- Worked from the floor with a hook stick, this handle switches a busway unit on and off.
- Datum: shaft axis and the handle's underside.
- Shaft: 13.92 mm with flats 8 apart. It needs up to 5.2 N m, and must be free to turn 15° each way in the handle, because a spring throws it ahead of the hand.
- An 18 mm washer keeps the handle on the shaft.
- Hand force: 120 N at most. It must survive 250 N in any direction.
- Stops: two upright ears below the shaft, 28 to 58 out. With the handle 30° either side of upright, one ear's face lies parallel to its centreline, 12.5 away.
- Padlock: at OFF a fixed tab stands below, inner face 67.5 from the shaft, with an 8 mm hole pointing at the shaft, 17 up. The shackle is 7 mm.
- Room: 140 mm from the shaft upwards.
- 2,000 a year, one each.

The force limit sets the lever: 5.2 N m at 120 N needs at least 43 mm. I put the hook-stick hole 72 mm from the shaft, which takes 72 N and leaves the rest for friction. The hole is 29 mm, with 8 mm of metal round it.

Pulling straight out is the hardest load. It bends the plate at the washer's edge, 63 mm from the hole: 250 x 63 = 15.8 N m. On a section 45 x 3 mm that is 233 MPa, which S355 carries. A 2 mm plate would see 525 and yield.

The shaft hole is a bow tie, two double-D shapes turned apart, and gives the 15° of play each way. The shaft can therefore finish its throw while the hand stands still.

Below the shaft the handle narrows to a 25 mm tail, whose straight sides meet the ears flat. The tail's end is bent up into a padlock tab, 2.5 mm from the fixed one, with an 8 mm hole in line.

It is laser-cut, bent once and zinc plated.

The model, in build123d:

```python
"""Handle. Hook-stick ring at one end; the tail meets the stops and takes a padlock.
The bow-tie hole drives the shaft only to dead centre; from there the spring throws it on, ahead of the hand."""

from build123d import *

PLATE = 3
RING_R = 72
RING_D = 29
HANDLE_W = 45
FREE_PLAY = 15
SHAFT_D = 14
JOURNAL_D = 13.92
SHAFT_FLATS = 8
TAIL_W = 25
TAIL_L = 65
EAR = (28, 58)
HASP_H = 26
PADLOCK_D = 8
PADLOCK_H = 17


def to_duct(x, y, z, turn=0):
    """A place whose z points to -Y, down the tail."""
    return Pos(x, y, z) * Rot(90, 0, 0) * Rot(0, 0, turn)


def bent(points, t, r=None):
    """Section of sheet along a centre line; r lists the inside radii if they aren't t."""
    with BuildSketch() as section:
        with BuildLine():
            FilletPolyline(*points, radius=[each + t / 2 for each in r] if r else 1.5 * t)
        trace(line_width=t)
    return section.sketch


def both_sides(half):
    """The points of a right half, followed by their mirror images."""
    return [*half, *[(-x, y) for x, y in reversed(half)]]


def flats(play=0.0):
    """The double-D section of the shaft's ends."""
    with BuildSketch() as section:
        Circle(JOURNAL_D / 2 + play)
        Rectangle(SHAFT_FLATS + 2 * play, 2 * SHAFT_D, mode=Mode.INTERSECT)
    return section.sketch


def hasp(start, reach, width, rise=0.0):
    """A tongue that ends in an upright padlock tab. The hole points at the shaft, across the handle's way."""
    with BuildPart() as tab:
        with BuildSketch(Plane.YZ):
            add(bent([(-start, PLATE / 2), (PLATE / 2 - reach, PLATE / 2), (PLATE / 2 - reach, rise + HASP_H)], PLATE))
        extrude(amount=width / 2, both=True)
        fillet(tab.edges().filter_by(Axis.Y).group_by(Axis.Z)[-1], 5)
        with Locations(to_duct(0, -reach, rise + PADLOCK_H)):
            Hole(PADLOCK_D / 2)
    return tab.part


w, neck = HANDLE_W / 2, TAIL_W / 2
with BuildPart() as handle:
    with BuildSketch() as plan:
        with BuildLine():
            edge = Polyline(*both_sides([(w, RING_R + 12), (w, 0), (neck, -25), (neck, -EAR[1])]))
            ThreePointArc(edge @ 0, (0, RING_R + w), edge @ 1)
        make_face()
        fillet(plan.vertices().filter_by_position(Axis.Y, -30, 2 * RING_R), 6)
        for side in (-1, 1):
            add(flats(0.1), rotation=side * (FREE_PLAY - 1), mode=Mode.SUBTRACT)
    extrude(amount=PLATE)
    with Locations((0, RING_R)):
        Hole(RING_D / 2)
    add(hasp(EAR[1], TAIL_L, TAIL_W))

result = handle.part
```
